The fork on an air cylinder's rod joins it to the eye of a guided load. The pin's axis is the origin and the rod lies along +x.

- Eye: 16 mm wide, on a 12 mm pin, with a head of up to 20 mm radius. Fitters push it in half blind.
- Rod: M18 x 1.5 male thread with its tip at x = 34, held in the fork by thread locker. Spanner flats on the rod start at x = 69 and must stay free.
- The pin is held outside the fork by 24 mm washers and split pins.
- Load: 3,117 N push and 2,804 N pull, reversing ten times a minute over two shifts.
- Indoor machines, -10 to 60 °C.
- 10,000 a year.

A fork with bosses on four faces would waste much of a milled block, so it is sand cast in ductile iron, which also stands reversing load. Only the neck, thread and eyes are machined; the rest is painted.

The eyes are faced to a 16.2 mm gap, 0.2 more than the load's eye. Their inner bosses rise at 30 degrees and guide it in. The slot is 19 wide behind them and 27 deep from the pin, so a 20 mm head fits.

Over the eyes the fork measures 38 mm. Each bears on 10.9 mm of pin, and the pressure is 3,117 / (2 x 10.9 x 12) = 12 MPa. The bosses are 24 mm across, to match the washers.

The neck is 28 mm in diameter and ends at x = 60, 9 mm short of the flats. The thread runs through to the slot, and the rod engages 26 mm of it. No shoulder or locknut tightens this joint, so thread locker must keep the reversing load from unscrewing it. A 45 degree shoulder joins neck and fork, and the sides have 1 degree of draft.

CAD program (FreeCAD, mm):

```python
"""Clevis."""

import math
import FreeCAD as App
import Part
from FreeCAD import Vector

DRAFT = 1
TIP_THREAD = 18
CLEVIS_L, CLEVIS_W, CLEVIS_H, NECK_L, EAR_R = 60, 34, 28, 15, 15
SLOT_W, SLOT_DEPTH, SLOT_R = 19, 27, 3
EYE_D, EYE_GAP, EYE_W, EYE_HOLE = 24, 16.2, 38, 12  # takes an eye 16 wide (ISO 12240-4) on a 12 pin
EYE_LEAD = 1.2  # the inner bosses rise at 30 degrees and lead the eye in


def tan(degrees):
    return math.tan(math.radians(degrees))


def revolved(*outline):
    """A solid about x from its outline, given as (diameter, x)."""
    points = [Vector(x, d / 2, 0) for d, x in outline]
    face = Part.Face(Part.makePolygon(points + points[:1]))
    return face.revolve(Vector(0, 0, 0), Vector(1, 0, 0), 360)


def eye_boss():
    face = EYE_GAP / 2
    return revolved((0, face), (EYE_D - 2 * EYE_LEAD / tan(30), face), (EYE_D, face + EYE_LEAD), (EYE_D, EYE_W / 2), (0, EYE_W / 2))


def slot_outline(z):
    """The slot at height z, wider away from the parting plane."""
    grow = abs(z) * tan(DRAFT)
    x, y, r = SLOT_DEPTH + grow, SLOT_W / 2 + grow, SLOT_R + grow
    m = r * (1 - math.sqrt(0.5))
    a, b = Vector(-SLOT_DEPTH, -y, z), Vector(x - r, -y, z)
    c, d = Vector(x, r - y, z), Vector(x, y - r, z)
    e, f = Vector(x - r, y, z), Vector(-SLOT_DEPTH, y, z)
    return Part.Wire([
        Part.makeLine(a, b),
        Part.Arc(b, Vector(x - m, m - y, z), c).toShape(),
        Part.makeLine(c, d),
        Part.Arc(d, Vector(x - m, y - m, z), e).toShape(),
        Part.makeLine(e, f),
        Part.makeLine(f, a),
    ])


def clevis_body():
    """The pin's axis is y, the neck points to +x; the casting parts at z = 0."""
    start, h = -EAR_R - 1, CLEVIS_H / 2
    wide = CLEVIS_W / 2
    narrow = wide - h * tan(DRAFT)
    section = [(-wide, 0), (-narrow, -h), (narrow, -h), (wide, 0), (narrow, h), (-narrow, h), (-wide, 0)]
    block = Part.Face(Part.makePolygon([Vector(start, y, z) for y, z in section]))
    body = block.extrude(Vector(CLEVIS_L + EAR_R, 0, 0))
    body = body.cut(Part.makeLoft([slot_outline(z) for z in (-h - 1, 0, h + 1)], True, True))

    # round ears
    top, bottom = Vector(0, -CLEVIS_W, EAR_R), Vector(0, -CLEVIS_W, -EAR_R)
    along = Vector(CLEVIS_L, 0, 0)
    side = Part.Wire([
        Part.makeLine(top, top + along),
        Part.makeLine(top + along, bottom + along),
        Part.makeLine(bottom + along, bottom),
        Part.Arc(bottom, Vector(-EAR_R, -CLEVIS_W, 0), top).toShape(),
    ])
    body = body.common(Part.Face(side).extrude(Vector(0, 2 * CLEVIS_W, 0)))

    # a 45 degree shoulder runs into the neck
    shoulder = CLEVIS_L - NECK_L
    body = body.common(revolved((0, -EAR_R), (CLEVIS_H + 2 * (shoulder + EAR_R), -EAR_R), (CLEVIS_H, shoulder), (0, shoulder))).removeSplitter()
    neck = revolved((0, shoulder), (CLEVIS_H, shoulder), (CLEVIS_H, CLEVIS_L), (0, CLEVIS_L))
    body = body.fuse(neck).removeSplitter()

    for angle in (90, -90):
        boss = eye_boss().rotated(Vector(0, 0, 0), Vector(0, 0, 1), angle)
        body = body.fuse(boss).removeSplitter()
    return body


clevis = clevis_body()
clevis = clevis.cut(Part.makeCylinder(EYE_HOLE / 2, EYE_W + 2, Vector(0, -EYE_W / 2 - 1, 0), Vector(0, 1, 0)))
clevis = clevis.cut(Part.makeCylinder(TIP_THREAD / 2, CLEVIS_L - SLOT_DEPTH + 1, Vector(CLEVIS_L, 0, 0), Vector(-1, 0, 0)))

result = clevis.removeSplitter()
Part.show(result)
```
